A greased cam sleeve in a scooter pulley has open slots in its side. We need a cover that keeps the grease in, traps three loose guide pins, and seats the main spring.

Take heights from the sleeve's foot. The sleeve is 43.9 mm across and 33 mm long. Two O-rings of 1.5 mm cord sit in 42 mm grooves at heights 6.5 and 30.5 mm. The pin heads reach radius 21.7 mm.

Below lies the back of a sheave, rising outward at 14° through radius 29 mm at height 3.8 mm. A 1.5 mm weld fillet fills the corner between sleeve and sheave, at height 2.5 mm.

The spring is 57 mm outside and 49.4 mm inside, and presses with 216 to 264 N. A fixed guide of 47.5 mm bore hangs inside it, down to height 25.5 mm with the pulley closed. The cover must always stay inside that guide, yet end below 33.5 mm. It turns with the sleeve at up to 8,500 rpm. Make 100,000 a year.

One deep-drawn cup does all three jobs. It is DC01, 0.8 mm thick, drawn in three steps, tumbled and phosphated.

The neck's bore is 44.4 mm. That leaves 1.2 mm over the groove floors for a 1.5 mm cord, a squeeze of one fifth. It also covers the pin heads with 0.5 mm to spare, so they can't work out. The neck is 46 mm outside, which leaves 0.75 mm a side in the guide and 1.7 mm inside the spring.

A flange of 61.5 mm carries the spring, and its 4.5 mm lip keeps the coil from wandering. The flange's outer bend, 2.4 mm in radius, beds on the sheave's cone, so the spring's force goes straight into the sheave. The same radius at the neck clears the weld fillet by about 1 mm.

The collar is 29 mm high. Bedded on the cone, it ends at height 32.7 mm: 7 mm inside the guide when closed, and 0.8 mm below the limit.

CAD program (OpenSCAD, mm):

```openscad
// Seal collar, neck up. Heights count from the flange's underside, 3.7 mm above the sleeve's foot.

$fn = 180;

collar_d = 61.5;
collar_t = 0.8;
collar_lip = 4.5;
collar_bend = 2.4;
collar_bore = 44.4;
collar_h = 29;

bore_r = collar_bore / 2;
outer_r = collar_d / 2;

arc_steps = 16;

// points of an arc about c, from angle a0 to a1
function arc(c, r, a0, a1) = [
    for (i = [0 : arc_steps])
        let (a = a0 + (a1 - a0) * i / arc_steps)
        c + r * [cos(a), sin(a)]
];

neck_bend = [bore_r + collar_bend, collar_bend];
lip_bend = [outer_r - collar_bend, collar_bend];

rotate_extrude()
    polygon(concat(
        // inner skin, from the top of the neck to the lip
        [[bore_r + collar_t, collar_h]],
        arc(neck_bend, collar_bend - collar_t, 180, 270),
        arc(lip_bend, collar_bend - collar_t, 270, 360),
        [[outer_r - collar_t, collar_lip]],
        // outer skin, back to the top of the neck
        [[outer_r, collar_lip]],
        arc(lip_bend, collar_bend, 360, 270),
        arc(neck_bend, collar_bend, 270, 180),
        [[bore_r, collar_h]]
    ));
```
